- Cap of a 42 g indoor quadcopter: covers the board, carries camera and antenna, takes knocks. 50,000 a year.
- Datum: craft's middle, at the height of the post tops; nose to -y.
- Posts at (±18.1, 0) and (0, 18.1), for 1.4 x 4 tapping screws with 3.6 mm heads.
- Duct throats of 23.4 mm radius about (±28.3, ±28.3) stay open above.
- Camera: lens 9.4 mm across, face centred at (0, -17.3, 14.4), tilted 30° up. Its 8 mm square holder starts 5.5 mm behind the face and is pressed upward by a bracket.
- That bracket meets the canopy at (±8.6, -7, 10.7), with 1.4 x 5 screws through 2 mm ears.
- Antenna: a 3.4 mm rubber foot standing upright at (0, 8.3), with a barb under z = 9.9 and a 4.6 mm collar 3 mm higher.
- The electronics need air.

A cap that gets knocked should dent and spring back, so it is PP with a 0.85 mm wall, injection moulded. The core forms the inside; three slides form the eye and the two cheeks' openings.

The eye is 10.7 x 10.1 mm, which clears the 9.4 mm lens. Behind it, two ribs under the roof hook over the holder's upper front edge, so the bracket presses the camera against a firm stop. The bracket's screws enter 3 mm bosses, tied to the cheeks by webs.

The antenna's foot sits in a 3.2 mm bore, 0.2 mm tight. That seat is 3 mm deep, so the collar rests on its ledge while the barb catches underneath.

Three tabs rest on the posts. Under each screw head 0.9 mm of plastic remains, which leaves 3.1 mm of screw for the post. The rear tab is 2 mm deep, with its screw in a 4 mm well. Arches, cheek vents and four roof slots let air through.

The part in CadQuery (millimetres):

```python
"""Canopy. x and y are the brief's; z = 0 lies 16.9 below its datum, so the foot on the post tops is at z = 16.9."""

import math
import cadquery as cq

DRAFT = 1.2
SLOPE = math.tan(math.radians(DRAFT))
SCREW_CLEAR = 1.6
POST_AT = 18.1
POST_TOP = 16.9
PILOT_D = 1.1
POSTS = [(POST_AT, 0), (-POST_AT, 0), (0, POST_AT)]
CANOPY_Z, CANOPY_TOP, CANOPY_WALL = POST_TOP, 38.1, 0.85
CANOPY_ROWS = [
    [(x, y, CANOPY_Z) for x, y in ((0, -22.9), (3.5, -21.8), (6.3, -18), (8.5, -14.2), (11.1, -10.3), (14.2, -7), (16.9, -4.2), (15.1, 0.3), (12, 5), (7.8, 10.8), (3.9, 15.2), (0, 16))],
    [(0, -22.8, 17.8), (3.5, -21.7, 17.8), (6.3, -17.9, 18), (8.4, -14.1, 19), (11, -10.3, 19), (13.3, -6.9, 19), (14.4, -3.7, 18.9), (13.6, 0.6, 19), (11.4, 5, 19), (7.6, 10.6, 19), (3.8, 15, 18), (0, 15.8, 18)],
    [(0, -22.6, 18.8), (3.5, -21.5, 18.8), (6.3, -17.8, 19.3), (8.3, -14, 22.5), (10.8, -10.2, 26.1), (12.3, -6.7, 27.1), (12.5, -3.2, 27.1), (12.2, 1, 26.1), (10.9, 5.1, 24.5), (7.4, 10.4, 22), (3.7, 14.8, 19.3), (0, 15.6, 19.3)],
    [(0, -22.4, 19.8), (3.4, -21.3, 19.8), (6.2, -17.8, 20.6), (8.2, -13.9, 25.6), (10.7, -10.1, 30.1), (12.1, -6.7, 31.4), (12.3, -3, 31.2), (11.8, 1.2, 29.9), (10.5, 5.2, 27.9), (7.2, 10.2, 24.8), (3.6, 14.5, 20.6), (0, 15.4, 20.6)],
    [(0, -22.2, 20.8), (3.4, -21.2, 20.8), (6.2, -17.7, 21.9), (8.1, -13.9, 26.9), (10.5, -10.1, 31.4), (11.7, -6.7, 32.7), (11.8, -3, 32.6), (11.4, 1.2, 31.2), (10.1, 5.2, 29.1), (6.9, 10, 25.8), (3.4, 14.3, 21.6), (0, 15.1, 21.6)],
    [(0, -21.6, 23.5), (3.3, -20.6, 23.5), (6.1, -17.4, 25.1), (7.9, -13.8, 29.1), (9.3, -10, 32.1), (9.8, -6.6, 33.1), (9.8, -3, 33), (9.4, 1.1, 31.7), (8.3, 5, 29.8), (5.8, 9.7, 26.9), (2.9, 13.9, 23.8), (0, 14.7, 23.8)],
    [(0, -20.3, 27.5), (3.3, -19.4, 27.6), (5.9, -16.9, 29.1), (7.7, -13.6, 32.4), (8.8, -9.8, 34.7), (9.2, -6.5, 35.4), (9.2, -3, 35.2), (8.7, 1, 34), (7.5, 4.7, 31.8), (5.2, 8.9, 29.2), (2.5, 12.5, 27.2), (0, 13.3, 27.2)],
    [(0, -17.5, 34), (2.5, -17, 34), (4.5, -15.1, 34.9), (5.4, -12.4, 36.3), (5.8, -9.3, 37), (5.9, -6.4, 37.2), (5.8, -3.5, 37), (5.5, -0.5, 36.3), (4.9, 2.5, 35), (3.5, 5.5, 33.7), (1.8, 7.5, 32.9), (0, 8.1, 33)],
    *[[(w * math.sin(k * math.pi / 11), -6 - h * math.cos(k * math.pi / 11), CANOPY_TOP) for k in range(12)] for w, h in ((3.2, 6), (0.6, 1))]]
TAB_R, TAB_T, TAB_EDGE, TAB_BLEND, TAB_SWEEP = 3.1, 0.9, 0.35, 2, (-57, 205)  # the sweep is where the side tab's round end starts, and how far it runs
TAIL_TAB_T, SCREW_WELL_D = 2.0, 4  # the rear tab is deeper, and its screw's head lies in a well
LENS_AT, CAMERA_TILT, EYE_W, EYE_H, EYE_Z = (0, -17.3, 31.3), 30, 10.7, 10.1, 30.55
VENT = [(-13.8, 21.1), (-12.9, 24.4), (-11.3, 26.7), (-9.1, 27.5), (-6.9, 26.8), (-6.1, 24.9), (-7, 22.8), (-9, 21.1), (-11.3, 20.5)]  # y, z
CHEEK_HOLE, CHEEK_HOLE_D = (-1.4, 29.2), 1.9
ARCH = [(-0.8, CANOPY_Z - 1), (-0.3, 19.5), (0.8, 23.2), (2.8, 25.8), (6, 25.6), (9.6, 22.6), (12.2, CANOPY_Z - 1)]
ROOF_SLOTS = [(6.7, -10.3, 1.3, 3.2), (3.2, 3.1, 2.1, 2.8)]  # x, y, width, length
BOSS_AT = (8.6, -7)
CANOPY_BOSS_D = 3.0
BRACKET_Z = 27.6
RIB_T, ROOF_RIB_X, ROOF_RIB_NOSE, HOOK_DOWN, HOOK_BACK = 0.7, 3.4, -12.2, 1.2, 2.5  # two ribs under the roof hook over the lens holder's upper front edge
ANTENNA_AT = (0, 8.3, 32.7)
STUB_D = 3.4
STUB_DEPTH = 5.9
STUB_SQUEEZE = 0.2
SEAT_L = 3
LEDGE_D = 4.8
STUB_FOOT = (0, ANTENNA_AT[1], ANTENNA_AT[2] - STUB_DEPTH)
HOLDER_W = 8
HOLDER_FROM = 5.5
CAMERA_PLANE = cq.Plane(LENS_AT, (1, 0, 0), (0, -math.cos(math.radians(CAMERA_TILT)), math.sin(math.radians(CAMERA_TILT))))


def turned(points, foot):
    """A solid of revolution about the vertical through its foot, from its (radius, z) outline."""
    return cq.Workplane("XZ", origin=foot).polyline(points).close().revolve(360, (0, 0, 0), (0, 1, 0))


def drafted_box(x0, x1, y0, y1, z0, z1):
    """A box of these sizes at its bottom, which widens upward by the draft."""
    width, length, height = x1 - x0, y1 - y0, z1 - z0
    growth = 2 * height * SLOPE
    return (
        cq.Workplane("XY", origin=((x0 + x1) / 2, (y0 + y1) / 2, z0))
        .rect(width, length)
        .workplane(offset=height)
        .rect(width + growth, length + growth)
        .loft(ruled=True)
    )


def blend(points, t):
    """The point at t on the uniform cubic B-spline of these control points, which repeat."""
    i, f = math.floor(t), t % 1
    weights = ((1 - f) ** 3, 3 * f ** 3 - 6 * f * f + 4, -3 * f ** 3 + 3 * f * f + 3 * f + 1, f ** 3)
    return sum((points[(i + k - 1) % len(points)] * (w / 6) for k, w in enumerate(weights)), cq.Vector())


def canopy_point(rows, u, v):
    """The point of the surface that these control outlines span: u counts round them, v up from the foot."""
    column = [blend(row, u) for row in rows]
    return blend([column[0] * 2 - column[1], *column, column[-1] * 2 - column[-2], column[-1]], v + 1)


def canopy_body(wall=0.0):
    """The canopy as a solid; with a wall, the room inside it."""
    skin = [[cq.Vector(*p) for p in row] + [cq.Vector(-x, y, z) for x, y, z in row[-2:0:-1]] for row in CANOPY_ROWS]
    count, last = len(skin[0]), len(skin) - 1

    def inward(u, v):
        here = canopy_point(skin, u, v)
        if v == last:
            normal = cq.Vector(0, 0, 1)
        else:
            normal = (canopy_point(skin, u + 0.01, v) - here).cross(canopy_point(skin, u, v + 0.01) - here).normalized()
        way = cq.Vector(normal.x, normal.y, normal.z * min(v / 2, 1))  # level at the foot, which stays flat
        return way * (-wall / way.dot(normal))

    rows = [[p + inward(u, v) for u, p in enumerate(row)] for v, row in enumerate(skin)]

    def section(v):
        points = [canopy_point(rows, (j + count) / 2, v) for j in range(2 * count)]
        edge = cq.Edge.makeSpline(points, periodic=True, parameters=list(range(2 * count + 1)))
        return cq.Wire.assembleEdges([edge])

    return cq.Workplane(obj=cq.Solid.makeLoft([section(k / 2) for k in range(2 * last + 1)]))


def side_tabs(edge=0.0, inset=0.0):
    r, (first, sweep) = TAB_R - inset, TAB_SWEEP
    start, middle, end = [
        (POST_AT + r * math.cos(math.radians(a)), r * math.sin(math.radians(a)))
        for a in (first, first + sweep / 2, first + sweep)
    ]
    tab = (
        cq.Workplane("XY", origin=(0, 0, CANOPY_Z))
        .moveTo(*start)
        .threePointArc(middle, end)
        .lineTo(13, -2.4)
        .lineTo(12.4, inset - 7.4)
        .close()
        .extrude(TAB_T)
    )
    if edge:
        tab = tab.edges(">Z").edges("not <X").fillet(edge)
    return tab.mirror("YZ", union=True)


def tail_tab():
    return (
        cq.Workplane("XY", origin=(0, POST_AT - 2.5, CANOPY_Z))
        .slot2D(2 * 2.5 + 2 * TAB_R, 2 * TAB_R, 90)
        .extrude(TAIL_TAB_T)
        .edges(">Z")
        .fillet(2 * TAB_EDGE)
    )


def canopy_outside():
    """The canopy before it is hollowed: arches cut, tabs on, and the skirt blended into the side tabs."""
    def is_root(e):
        return e.Length() > 3 and all(abs(e.positionAt(t).z - CANOPY_Z - TAB_T) < 0.01 for t in (0, 0.5, 1))

    return (
        canopy_body()
        .cut(canopy_arch())
        .union(side_tabs(inset=TAB_EDGE + 0.05))
        .edges("%BSPLINE")
        .filter(is_root)
        .fillet(TAB_BLEND)
        .union(side_tabs(edge=TAB_EDGE))
        .union(tail_tab())
    )


def canopy_screw_holes():
    well = cq.Workplane("XY", origin=(*POSTS[2], CANOPY_Z + TAB_T)).circle(SCREW_WELL_D / 2).extrude(TAIL_TAB_T)
    return cq.Workplane("XY", origin=(0, 0, CANOPY_Z)).pushPoints(POSTS).circle(SCREW_CLEAR / 2).extrude(TAB_T).union(well)


def camera_point(depth, up):
    """(y, z) of a place behind the lens face."""
    p = CAMERA_PLANE.toWorldCoords((0, up, -depth))
    return p.y, p.z


def canopy_bosses():
    """What stands inside the canopy, and ends in its skin: the bracket's two bosses with their webs to the cheeks, the two hooked ribs, and the pad round the antenna's seat."""
    (x, y), at = BOSS_AT, (*BOSS_AT, BRACKET_Z)
    web = drafted_box(x + PILOT_D, POST_AT, y - RIB_T / 2, y + RIB_T / 2, BRACKET_Z + 0.2, CANOPY_TOP)
    pilot = turned([(0, 0), (PILOT_D / 2 + 0.03, 0), (PILOT_D / 2 - 0.04, 7.2), (0, 7.2)], at)
    boss = turned([(0, 0), (CANOPY_BOSS_D / 2, 0), (CANOPY_BOSS_D / 2 + 0.2, 11), (0, 11)], at).union(web).cut(pilot)
    hook = [camera_point(HOLDER_FROM + depth, HOLDER_W / 2 - down) for depth, down in ((0, HOOK_DOWN), (0, 0), (HOOK_BACK, 0))]
    rib = (
        cq.Workplane("YZ")
        .polyline([(ROOF_RIB_NOSE - 0.2, CANOPY_TOP), (ROOF_RIB_NOSE, hook[0][1]), *hook, (hook[-1][0] + 2.5, CANOPY_TOP)])
        .close()
        .extrude(x)
        .intersect(drafted_box(ROOF_RIB_X - RIB_T / 2, ROOF_RIB_X + RIB_T / 2, -POST_AT, 0, hook[-1][1] - 0.1, CANOPY_TOP))
    )
    seat, ledge = STUB_D / 2 + 0.75, LEDGE_D / 2 + 0.8
    pad = turned([(0, 0), (seat, 0), (seat + 0.04, SEAT_L - 1.3), (ledge, SEAT_L - 0.6), (ledge + 0.15, 10), (0, 10)], STUB_FOOT)
    return boss.union(rib).mirror("YZ", union=True).union(pad)


def canopy_arch():
    return cq.Workplane("YZ").spline(ARCH).close().extrude(POST_AT, both=True)


def cheek_openings():
    """The vent and the small hole of the left cheek, running out along +x."""
    vent = cq.Workplane("YZ", origin=(6, 0, 0)).spline(VENT + VENT[:1]).close().extrude(30)
    hole = cq.Workplane("YZ", origin=(10, 0, 0)).moveTo(*CHEEK_HOLE).circle(CHEEK_HOLE_D / 2).extrude(26)
    return vent.union(hole)


def eye_opening():
    """The opening round the lens, running out along -y."""
    return (
        cq.Workplane("XZ", origin=(0, -12.5, EYE_Z))
        .ellipse(EYE_W / 2 - 0.05, EYE_H / 2 - 0.05)
        .workplane(offset=40 - 12.5)
        .ellipse(EYE_W / 2 + 0.45, EYE_H / 2 + 0.45)
        .loft(ruled=True)
    )


def antenna_seat():
    bore = (STUB_D - STUB_SQUEEZE) / 2
    return turned([(0, -0.5), (bore, -0.5), (bore, SEAT_L - 0.15), (bore + 0.15, SEAT_L), (LEDGE_D / 2, SEAT_L), (LEDGE_D / 2 + 0.2, 12), (0, 12)], STUB_FOOT)


def roof_slots():
    return [drafted_box(s * x - w / 2, s * x + w / 2, y - h / 2, y + h / 2, 31.6, CANOPY_TOP + 1) for x, y, w, h in ROOF_SLOTS for s in (1, -1)]


def canopy_room():
    return canopy_body(CANOPY_WALL).cut(canopy_bosses())


def make_canopy():
    canopy = (
        canopy_outside()
        .cut(canopy_room())
        .cut(cheek_openings().mirror("YZ", union=True))
        .cut(eye_opening())
        .cut(antenna_seat())
    )
    for slot in roof_slots():
        canopy = canopy.cut(slot)
    return canopy.cut(canopy_screw_holes())


result = make_canopy()
```
